At the elbow of a small robot arm, a servo lies with its long side across the end of the upper arm's bar. We need the bracket between them.

Measure z along the servo's length from the bar's centre line. The servo is 34 mm wide between its two faces, and each face takes M2.5 screws at z = −8 and z = +32, set 3.25 mm in from the long side. The servo's axis is at z = +24. The forearm's fork, 38 mm wide inside, turns about it and folds back over the bracket. The bar ends in a flat plate of 22 × 20 mm. Its four M2.5 screws come from the bar's side, at ±8 mm across and z = ±6, and nobody can hold a nut behind them once the servo is in.

The joint can stall at 4.1 N m about the servo's axis. Users would like a second place for the bar, in line with that axis. Dry use, low mass, 500 a year.

A channel over the servo's edge reaches both faces with one piece. It is 1.5 mm 5052-H32 sheet, laser-cut and bent twice, as this alloy bends to a radius of its own thickness without cracking.

The cheeks stand 34.2 mm apart: 0.2 mm lets the servo in, and the screws draw it shut. Each has two rounded ears, 40 mm apart. At stall the four screws share 4.1 N m / (4 × 20 mm) = 51 N each. Their holes are countersunk to 5.5 mm, so that the heads lie flush: the forearm's fork passes only 0.4 mm outside the cheeks.

The web's outer face is 7.5 mm from the screw line. That leaves 2.75 mm between web and servo, enough for clinch nuts 1.5 mm high. They sit in four 4.2 mm holes and give the bar's screws a thread that needs no holding.

The spare pattern at z = 24 has the same 4.2 mm holes, with four clinch nuts of its own, which add about 1.5 g. Plain 2.9 mm holes would give the bar's screws no thread there, and no nut can be held behind them with the servo in. A bar in this place stands in the way of the fork's web, so the forearm can't fold back over the bracket, and the servo's travel must be set to end short of the bar. Both places have an 8 mm centre hole.

The model, in CadQuery:

```python
"""Side bracket. Its web has a second, spare place for a bar, in line with the servo's axis."""

import cadquery as cq

ELBOW_OFFSET = 24
CLEAR = {2: 2.4, 2.5: 2.9, 3: 3.4}
CSK_HEAD, CSK_RIM = 5, 0.25  # the M2.5 countersunk screws, DIN 7991
CSK_D = CSK_HEAD + 2 * CSK_RIM  # takes the head flush, ISO 15065
FACE = 17
CORNER_X = (-8, 32)
CLIP_T, CLIP_REACH, CLIP_EAR = 1.5, 7.5, 3.25  # sheet thickness, web's outer face from the servo's screws, radius of the ears
CLIP_HALF = FACE + 0.1  # play to take the servo in, which the screws draw shut
LINK_SCREWS = [(y, z) for y in (-8, 8) for z in (-6, 6)]
WEB_HOLE, CLINCH_HOLE = 8, 4.2  # clinch nuts take the head plate's screws


def eared_channel(spots, reach, t):
    """A channel over a servo's edge, with ears at two corner screws (x = 0)."""
    low, high = min(spots), max(spots)
    z0, z1 = low - CLIP_EAR, high + CLIP_EAR
    inside = (
        cq.Workplane("XY", origin=(-reach - t, 0, z0))
        .box(2 * reach, 2 * CLIP_HALF, z1 - z0, centered=(False, True, False))
        .edges("|Z and >X")
        .fillet(t)
    )
    return (
        cq.Workplane("XZ")
        .moveTo(0, z0)
        .lineTo(reach, z0)
        .lineTo(reach, z1)
        .lineTo(0, z1)
        .threePointArc((-CLIP_EAR, high), (0, high - CLIP_EAR))
        .lineTo(0, low + CLIP_EAR)
        .threePointArc((-CLIP_EAR, low), (0, z0))
        .close()
        .extrude(CLIP_HALF + t, both=True)
        .edges("|Z and >X")
        .fillet(2 * t)
        .cut(inside)
    )


def clip(spots, bars):
    """Link bars stand on its web, at the heights in bars."""
    bracket = (
        eared_channel(spots, CLIP_REACH, CLIP_T)
        .copyWorkplane(cq.Workplane("YZ", origin=(CLIP_REACH, 0, 0)))
        .pushPoints([(0, bar) for bar in bars])
        .hole(WEB_HOLE, CLIP_T)
        .pushPoints([(y, z + bar) for bar in bars for y, z in LINK_SCREWS])
        .hole(CLINCH_HOLE, CLIP_T)
    )
    for s in (-1, 1):
        cheek = cq.Plane(origin=(0, s * (CLIP_HALF + CLIP_T), 0), xDir=(0, 0, 1), normal=(0, s, 0))
        bracket = (
            bracket.copyWorkplane(cq.Workplane(cheek))
            .pushPoints([(z, 0) for z in spots])
            .cskHole(CLEAR[2.5], CSK_D, 90, CLIP_T)
        )
    return bracket


SIDE_SPOTS = [ELBOW_OFFSET - x for x in CORNER_X]

result = clip(SIDE_SPOTS, (0, ELBOW_OFFSET))
```
